Design the top member of a hand-operated fruit press. It holds the nut of the pressing screw above the basket and passes the thrust to three columns.

Datum: the plane of the column tops, on the screw's axis.
- Columns: tubes, 20 mm outside and 18 mm bore, at 150 mm radius, 120° apart. M10 rods pass through them, with 20 mm washers above you, clamped at 6 kN each.
- Nut sleeve: a 39 mm flange pushes up against you at +19 mm. Its 19.8 mm spigot, 3 mm long, centres it.
- A flat 2 mm plate will be welded across your underside, its top face at +2.5 mm, out to 110 mm radius.

The screw pushes up with 4.5 kN, and with 11 kN from a strong user. Stay above -30 mm, where the basket passes. It gets wet with juice and is on show. We need 10,000 a year.

Each arm carries a third of the thrust, 1.5 kN, with a lever of about 110 mm to its root: 165 N m. A flat plate would need to be thick and heavy, so the yoke is a three-armed pressing in 3 mm stainless steel 304, with an arched crown and turned-down skirts. With the welded plate closing it, the root sees some 80 MPa; just beyond the plate, the open arm sees about 50 MPa. A strong user's 11 kN raises these to about 200 and 120 MPa, just within the 210 MPa or so at which 304 yields. This load sets the skirts' depth: 12 mm shallower all along, they would let the stresses reach about 220 and 340 MPa, and the arms would stay bent. The skirts reach down to -21 mm, 9 mm above the basket's limit.

The arms taper from 48 mm wide near the root to 32 mm at the columns, as the bending moment falls. A 50 mm radius joins them.

At 10,000 a year dies pay: blank, form, restrike, trim, then pierce all four holes in one stroke so that their spacing holds. Round each 11.4 mm rod hole a neck, 17.4 mm across and 2 mm long, is drawn down into the tube to centre it. The 20 mm middle hole takes the spigot. Polishing finishes it.

The part in CadQuery (millimetres):

```python
"""Yoke. Its z = 0 is the top of the pads, 3 mm above the column tops."""

from math import cos, hypot, radians, sin, sqrt
import cadquery as cq

ARMS = (90, 210, 330)
COLUMN_AT = 150
NECK_D, NECK_H = 17.4, 2  # drawn necks round the rod holes centre the tubes
YOKE_TIP_R, YOKE_TAPER, YOKE_WAIST = 16, 4, 50
YOKE_EDGE = 6.5  # one shoulder radius from waist to tip
CROWN_R, CROWN_H, ARCH_R, PAD_BLEND = 24, 19, 300, 50
TIP_SKIRT, HEM_FLAT, HEM_RISE, HEM_R = 24, 35, 8, 280  # skirts deep enough for a strong user's 11 kN
YOKE_T, YOKE_HOLE = 3, 20


def ogee_body(start, drop, first_r, second_r, bottom, reach=2 * COLUMN_AT):
    """A round body whose top falls from one level to another in two tangent arcs."""
    x, z = start
    both_r = first_r + second_r
    run = sqrt(both_r**2 - (both_r - drop) ** 2)
    share = first_r / both_r
    return (
        cq.Workplane("XZ")
        .moveTo(0, z)
        .lineTo(x, z)
        .tangentArcPoint((x + run * share, z - drop * share), relative=False)
        .tangentArcPoint((x + run, z - drop), relative=False)
        .lineTo(reach, z - drop)
        .lineTo(reach, bottom)
        .lineTo(0, bottom)
        .close()
        .revolve(360, (0, 0, 0), (0, 1, 0))
    )


def yoke_plan(inset):
    """A three-pointed star, rounded at its tips and between its arms."""
    tip_r = YOKE_TIP_R - inset
    point = COLUMN_AT + tip_r / sin(radians(YOKE_TAPER))
    notch = point * sin(radians(YOKE_TAPER)) / sin(radians(60 + YOKE_TAPER))
    corners = [
        (r * cos(radians(arm + turn)), r * sin(radians(arm + turn)))
        for arm in ARMS
        for r, turn in ((point, 0), (notch, 60))
    ]
    notches = cq.selectors.BoxSelector((-60, -60, -1), (60, 60, 1))
    return (
        cq.Sketch()
        .polygon(corners + corners[:1])
        .vertices(cq.selectors.InverseSelector(notches))
        .fillet(tip_r)
        .reset()
        .vertices(notches)
        .fillet(YOKE_WAIST + inset)
        .reset()
    )


def yoke_form(inset=0):
    """The yoke's outside, or its inside if inset is the sheet's thickness; the pads lie at z = 0."""
    bottom = -2 * TIP_SKIRT
    crown = ogee_body((CROWN_R, CROWN_H - inset), CROWN_H, ARCH_R - inset, PAD_BLEND + inset, bottom)
    return (
        cq.Workplane("XY", origin=(0, 0, -2 * CROWN_H))
        .placeSketch(yoke_plan(inset))
        .extrude(4 * CROWN_H)
        .intersect(crown)
        .faces()
        .filter(lambda f: abs(f.normalAt().z) < 0.5)
        .edges("not |Z")
        .filter(lambda e: e.Center().z > -TIP_SKIRT)
        .fillet(YOKE_EDGE - inset)
    )


def yoke_hem():
    """What lies under the arched lower edge of the yoke's skirt."""
    return ogee_body((HEM_FLAT, HEM_RISE - TIP_SKIRT), HEM_RISE, HEM_R, HEM_R, -3 * TIP_SKIRT)


necks = (
    cq.Workplane("XY", origin=(0, 0, -YOKE_T))
    .polarArray(COLUMN_AT, ARMS[0], 360, len(ARMS))
    .circle(NECK_D / 2)
    .extrude(-NECK_H)
)

yoke = (
    yoke_form()
    .cut(yoke_form(YOKE_T).cut(necks))
    .cut(yoke_hem())
    .copyWorkplane(cq.Workplane("XY", origin=(0, 0, CROWN_H)))
    .pushPoints([(0, 0)])
    .hole(YOKE_HOLE)
    .polarArray(COLUMN_AT, ARMS[0], 360, len(ARMS))
    .hole(NECK_D - 2 * YOKE_T)
)

result = yoke
```
